The bridge spans 420 mm between two columns and carries a sliding head of 64 N, hung 90 mm ahead of the rail seat with its needle 250 mm below; dimensions are from mid-length, mid-height and that seat. Each column sends in M4 screws 44 up, at 13 ahead and 15, 33 and 63.5 behind, and 44 down at the same depths except 33; a cover 26 ahead and the columns' rear faces 69 behind bound it. The head's saddle and guide blocks slide in its front: they reach 39.5 up and down as far as 18 ahead, 45 as far as 27 ahead, and 54 beyond. It takes two rails, 12 wide and 355 long, 26 up and down; a 56.4 mm square motor, 56 long, 178 right, facing forward from 10 behind; an idler plate on M3 screws 177 left, 4.5 up and down, 5 behind; the belt's tension block on M3 screws 160 left, 7 and 14.5 down, 5 behind; a single M3 screw 174 right, 37.4 up, 5 behind; M4 stops 189 either side, 25.5 up; a home sensor 196 left, 26 down; and on top, 50 up and 50 behind, a chain foot with M3 screws 93 and 105 left and a nine-pin socket 182 left. Yearly need: 400.

Twist decides the shape: 64 N x 90 mm is 5.8 N m. An open channel of these walls would let the needle swing about 0.4 mm, so I close the section behind the web into a box. It is 100 mm high and 93 mm deep with 4 mm walls, extruded in 6063-T6.

The web is 5 mm thick. Two ribs raise the rail seats 5 mm above it and give the rail screws 10 mm of thread. Each seat is milled together with a shoulder 1.7 mm high, and the rail is pushed against it.

The motor goes in from behind, through a window 60 mm high that runs out at the right end. It interrupts the box for 90 mm, and a screwed hatch covers it. That stretch is the least stiff and should be tested.

Seven screw ports run through the section and are tapped at both ends, so the columns' screws need no drilled holes here.

The model, in CadQuery:

```python
"""Bridge. The origin is at mid-length, mid-height and the rail seat; x runs to the right, y up and z ahead."""

import math
import cadquery as cq

BASE_W = 420
CUT_R = 1.6
DSUB_CUT = (19.5, 11)
DSUB_PITCH = 25
COLUMN_D = 95
COLUMN_Y = 370
COLUMN_TIES = (13, 41, 59, 89.5)  # rows of the bridge's screws, from the columns' front face, 26 ahead of the rail seat
BACK, WEB_TOP, RIB = -10, -5, (19.5, 34.5)
RAIL_Y = 26
RAIL_W = 12
RAIL_PITCH = 25
SHOULDER_Y, SHOULDER_H = RAIL_Y + RAIL_W / 2, 1.7  # each rail is pushed against a milled shoulder before its screws are tightened
MOTOR_PITCH = 47.14
MOTOR_PILOT = 38.1
MOTOR_WINDOW, WINDOW_R = 60, 5
PITCH = 3
TEETH = 20
BRACKET_SCREWS = ((17, -4.5), (17, 4.5))
TENSION_X = 34
TENSION_SCREW_YS = (-14.5, -7)
OVERRUN = 2  # from the end of the travel to the bumper
BUMPER_D = 14
BUMPER_Y = 25.5
SENSOR_GAP = 14
SENSOR_PITCH = 19.5
SENSOR_RELIEF_Y, SENSOR_RELIEF_D = 31.5, 16  # the shoulder is cut away round the sensor
SENSOR_WAY, SENSOR_WAY_Y, SENSOR_WAY_SIZE = 29, 36.5, (18, 6)

# Places along the axis
ENDS = (-BASE_W / 2, BASE_W / 2)
IDLER, BELT = -194, 804
TRAVEL, SADDLE_L, RAIL_L = 300, 60, 355
HOME = -1  # the end that has the sensor
MOTOR = IDLER + (BELT - PITCH * TEETH) / 2
REACH = TRAVEL / 2 + OVERRUN + SADDLE_L / 2
SENSOR = HOME * (REACH + SENSOR_GAP)

BRIDGE_H, BRIDGE_SEAT_Y = 100, 396
BRIDGE_FRONT, BRIDGE_BACK, BRIDGE_WALL = 24, BRIDGE_SEAT_Y - COLUMN_Y - COLUMN_D, 4
COLUMN_FRONT = BRIDGE_SEAT_Y - COLUMN_Y
BRIDGE_TIES = [(44, tie) for tie in COLUMN_TIES] + [(-44, tie) for tie in COLUMN_TIES if tie != COLUMN_TIES[2]]
BRIDGE_GROOVE, BRIDGE_STUD = 18, (174, 37.4)
HATCH_X = 162
HATCH_PITCH = (76, 71)
BRIDGE_WINDOW_X = 120
CHAIN_Y = 446
CHAIN_SCREWS = (16, 28)
CHAIN_FOOT_X = -77
BRIDGE_SOCKET_X = -182
CORE = {4: 3.3}
PORT_WALL, PORT_SLIT, PORT_THREAD = 1.75, 70, 12  # screw ports of the extrusions


def block(x0, x1, y0, y1, z0, z1):
    size = (abs(x1 - x0), abs(y1 - y0), abs(z1 - z0))
    return cq.Workplane("XY").box(*size).translate(((x0 + x1) / 2, (y0 + y1) / 2, (z0 + z1) / 2))


def grid(pitch, x=0, y=0):
    return [(x + i * pitch[0] / 2, y + j * pitch[1] / 2) for i in (-1, 1) for j in (-1, 1)]


def centred(length):
    return -length / 2, length / 2


def drill(body, plane, origin, points, d, depth):
    """Cuts holes into the body, from a plane and against its normal."""
    return body.copyWorkplane(cq.Workplane(plane, origin=origin)).pushPoints(points).hole(d, depth)


def screw_port(body, y, z, size):
    """A C-shaped port at the tap's core size, on a lug that reaches back into the wall."""
    r, flare = size / 2 + PORT_WALL, math.tan(math.radians(PORT_SLIT / 2))
    side = 1 if y > 0 else -1
    root = y + side * (r + 0.5)
    section = cq.Workplane("YZ", origin=(ENDS[0], 0, 0))
    lug = (
        section.moveTo(root, z - r)
        .lineTo(y, z - r)
        .threePointArc((y - side * r, z), (y, z + r))
        .lineTo(root, z + r)
        .close()
        .extrude(BASE_W)
    )
    core = section.pushPoints([(y, z)]).circle(CORE[size] / 2).extrude(BASE_W)
    slit = (
        section.polyline([(y, z), (y - side * r, z - r * flare), (y - side * r, z + r * flare)])
        .close()
        .extrude(BASE_W)
    )
    return body.union(lug).cut(core).cut(slit)


BRIDGE_PORTS = [(y, COLUMN_FRONT - tie) for y, tie in BRIDGE_TIES]
CHAIN_Z = BRIDGE_SEAT_Y - CHAIN_Y
BRIDGE_TOP_XS = [CHAIN_FOOT_X - x for x in CHAIN_SCREWS] + [BRIDGE_SOCKET_X + x for x in centred(DSUB_PITCH)]

# Extrusion
half = BRIDGE_H / 2
inner = half - BRIDGE_WALL
bridge = (
    block(*ENDS, -half, half, BRIDGE_BACK, BRIDGE_FRONT)
    .edges("|X")
    .fillet(1)
    .cut(block(*ENDS, -inner, inner, WEB_TOP, BRIDGE_FRONT))
    .cut(block(*ENDS, -inner, inner, BRIDGE_BACK + BRIDGE_WALL, BACK))
)
for side in (-1, 1):
    bridge = (
        bridge.union(block(*ENDS, side * RIB[0], side * RIB[1], BACK, 0))
        .union(block(*ENDS, side * SHOULDER_Y, side * RIB[1], 0, SHOULDER_H))
        .cut(block(*ENDS, side * half, side * (half - 1.2), BRIDGE_GROOVE, BRIDGE_GROOVE + 3))
    )
for y, z in BRIDGE_PORTS:
    bridge = screw_port(bridge, y, z, 4)

# Motor window, open to the profile's end
window = block(
    BRIDGE_WINDOW_X, ENDS[1] + 2 * WINDOW_R, *centred(MOTOR_WINDOW), BRIDGE_BACK, BRIDGE_BACK + BRIDGE_WALL
)
bridge = bridge.cut(window.edges("|Z").fillet(WINDOW_R))

# Sensor way and relief
way = (
    cq.Workplane("XY", origin=(0, 0, SHOULDER_H))
    .pushPoints([(SENSOR - HOME * SENSOR_WAY, HOME * SENSOR_WAY_Y)])
    .slot2D(*SENSOR_WAY_SIZE)
    .extrude(BACK - SHOULDER_H)
)
bridge = bridge.cut(way)
bridge = drill(
    bridge, "XY", (0, 0, SHOULDER_H), [(SENSOR, HOME * SENSOR_RELIEF_Y)], SENSOR_RELIEF_D, SHOULDER_H
)

# Socket
socket = (
    cq.Workplane("XY")
    .box(DSUB_CUT[0], BRIDGE_WALL, DSUB_CUT[1])
    .edges("|Y")
    .fillet(CUT_R)
    .translate((BRIDGE_SOCKET_X, half - BRIDGE_WALL / 2, CHAIN_Z))
)
bridge = bridge.cut(socket)

# What the rails, motor, idler, bumpers and sensor need
rail_count = int((RAIL_L - 10) // RAIL_PITCH) + 1
rail_screws = [(k - (rail_count - 1) / 2) * RAIL_PITCH for k in range(rail_count)]
ribs = [(x, y) for y in (-RAIL_Y, RAIL_Y) for x in rail_screws]
ribs += [(SENSOR + x, HOME * RAIL_Y) for x in centred(SENSOR_PITCH)]
bumper_spots = [(end * (REACH + BUMPER_D / 2), -HOME * BUMPER_Y) for end in (-1, 1)]
web = [(IDLER + x, y) for x, y in BRACKET_SCREWS] + [(IDLER + TENSION_X, y) for y in TENSION_SCREW_YS]

bridge = drill(bridge, "XY", (0, 0, 0), ribs, 3, -BACK)
bridge = drill(bridge, "XY", (0, 0, 0), grid((MOTOR_PITCH, MOTOR_PITCH), MOTOR) + bumper_spots, 4, -BACK)
bridge = drill(bridge, "XY", (0, 0, WEB_TOP), web + [BRIDGE_STUD], 3, WEB_TOP - BACK)
bridge = drill(bridge, "XY", (0, 0, WEB_TOP), [(MOTOR, 0)], MOTOR_PILOT + 0.1, WEB_TOP - BACK)

# Threads in both ends of the screw ports
for x in (ENDS[0] + PORT_THREAD, ENDS[1]):
    bridge = drill(bridge, "YZ", (x, 0, 0), BRIDGE_PORTS, 4, PORT_THREAD)

# Screws of the hatch, and of the chain and socket
bridge = drill(bridge, "XY", (0, 0, BRIDGE_BACK + BRIDGE_WALL), grid(HATCH_PITCH, HATCH_X), 3, BRIDGE_WALL)
bridge = drill(bridge, "XZ", (0, inner, 0), [(x, CHAIN_Z) for x in BRIDGE_TOP_XS], 3, BRIDGE_WALL)

result = bridge
```
